This is the body of an oil-filled thruster, fifteen a year, for 3,000 m; the oil stays 0.15 bar above the sea. Distances run forward from its rear face. A rear carrier enters with an M82 × 1.5 thread, 8 to 16 mm in, behind an O-ring land of 84 mm bore. The motor's stator, 78 mm across, is bonded in from 32 to 72 mm, and a bearing carrier of 76.09 mm is shrunk in from 84 to 92 mm. A diaphragm with a 77 mm bead seals against a shoulder at 119 mm, and a cap with an M80 × 1.5 thread closes the front at 133 mm. A right-angle connector needs an SAE J1926-1 port, 7/16-20, on one side at 111 mm. Two aluminium lugs are welded outside, and the tube must slide into a 91 mm wide opening.

With oil and sea almost in balance, depth doesn't set the wall; seats, threads and the port do. The tube is weldable aluminium 6061-T6, turned from thick tube to 90 mm outside, 0.5 mm clear of the opening on each side.

Welding pulls a tube out of round, so the lugs go on first, and the bores and port are cut afterwards.

The bore steps down from the rear: 84 mm for the O-ring, 82 for the thread, 78 for the stator and 76 for the shrunk carrier. Each part passes the seats behind its own. Around the port the bore is 70 mm. That leaves a 10 mm wall, 8.5 mm under the port's spot face, for the thread and its sealing taper, and forms the diaphragm's shoulder.

The port has a 21 mm spot face, 1.5 mm deep. The round surface falls 1.24 mm across that width, so the face is whole. Toward the front the outside curves in to 84 mm to meet the cap.

CAD program (CadQuery, mm):

```python
"""Pod tube. The rear face lies at z = 0 and z runs aft, so distances forward of it are negative."""

from math import radians, tan
import cadquery as cq

LEAD_IN = 0.5
STEP_LEAD_IN = 0.4  # on the 1 mm steps

PORT_D, PORT_PITCH = 11.11, 1.27  # 7/16-20 UNF subsea connector port
PORT_LENGTH = 12
SEAL_FACE, SEAL_MOUTH, SEAL_DEPTH, SEAL_TAPER = 21, 12.45, 2.4, 12

POD_D = 90
TUBE_FRONT = -133
STATOR_D = 78
DIAPHRAGM_Z = -119
BEAD_GROOVE = (71, 78.2)
CAP_THREAD = 80
GROOVES = [(81, 78, -125, -122), (POD_D - 0.6, POD_D, -99, -98), (83, 80, -19, -16)]
ELBOW_Z = -111
ELBOW_SEAT_DEPTH = 1.5

# (radius, z) round the turned piece, with a lead-in chamfer on each square edge
tube = (
    cq.Workplane("XZ")
    .moveTo(84 / 2, TUBE_FRONT)
    .radiusArc((POD_D / 2, -121), -30)
    .polyline(
        [
            (POD_D / 2, -LEAD_IN),
            (POD_D / 2 - LEAD_IN, 0),
            (42 + LEAD_IN, 0),
            (42, -LEAD_IN),
            (42, -8),
            (41 + STEP_LEAD_IN, -8),
            (41, -8 - STEP_LEAD_IN),
            (41, -19),
            (STATOR_D / 2 + LEAD_IN, -19),
            (STATOR_D / 2, -19 - LEAD_IN),
            (STATOR_D / 2, -72),
            (38 + STEP_LEAD_IN, -72),
            (38, -72 - STEP_LEAD_IN),
            (38, -92),
            (35 + LEAD_IN, -92),
            (35, -92 - LEAD_IN),
            (35, DIAPHRAGM_Z + LEAD_IN),
            (35 + LEAD_IN, DIAPHRAGM_Z),
            (BEAD_GROOVE[1] / 2, DIAPHRAGM_Z),
            (BEAD_GROOVE[1] / 2, -122),
            (CAP_THREAD / 2, -123),
            (CAP_THREAD / 2, TUBE_FRONT + LEAD_IN),
            (CAP_THREAD / 2 + LEAD_IN, TUBE_FRONT),
        ],
        includeCurrent=True,
    )
    .close()
    .revolve(360, (0, 0), (0, 1))
)

for floor, mouth, start, end in GROOVES:
    groove = (
        cq.Workplane("XZ")
        .polyline([(floor / 2, start), (mouth / 2, start), (mouth / 2, end), (floor / 2, end)])
        .close()
        .revolve(360, (0, 0), (0, 1))
    )
    tube = tube.cut(groove)

elbow_seat = (
    cq.Workplane("YZ", origin=(-POD_D / 2, 0, ELBOW_Z))
    .circle(SEAL_FACE / 2)
    .extrude(ELBOW_SEAT_DEPTH)
)

# (radius, depth) down the elbow's port: the taper, and 45 degrees on into the thread
foot = SEAL_MOUTH / 2 - SEAL_DEPTH * tan(radians(SEAL_TAPER))
core = (PORT_D - PORT_PITCH) / 2
seat_depth = SEAL_DEPTH + foot - core
port_plane = cq.Plane(
    origin=(-POD_D / 2 + ELBOW_SEAT_DEPTH, 0, ELBOW_Z), xDir=(0, 0, 1), normal=(0, 1, 0)
)
ring_seat = (
    cq.Workplane(port_plane)
    .polyline([(0, 0), (SEAL_MOUTH / 2, 0), (foot, SEAL_DEPTH), (core, seat_depth), (0, seat_depth)])
    .close()
    .revolve(360, (0, 0), (0, 1))
)

# its thread strips at 20 kN; the lock nut's 10 N m pulls 4.5
pod_port = (
    cq.Workplane("YZ", origin=(-POD_D / 2 + ELBOW_SEAT_DEPTH, 0, ELBOW_Z))
    .circle(PORT_D / 2)
    .extrude(PORT_LENGTH)
)

result = tube.cut(elbow_seat).cut(pod_port).cut(ring_seat)
```
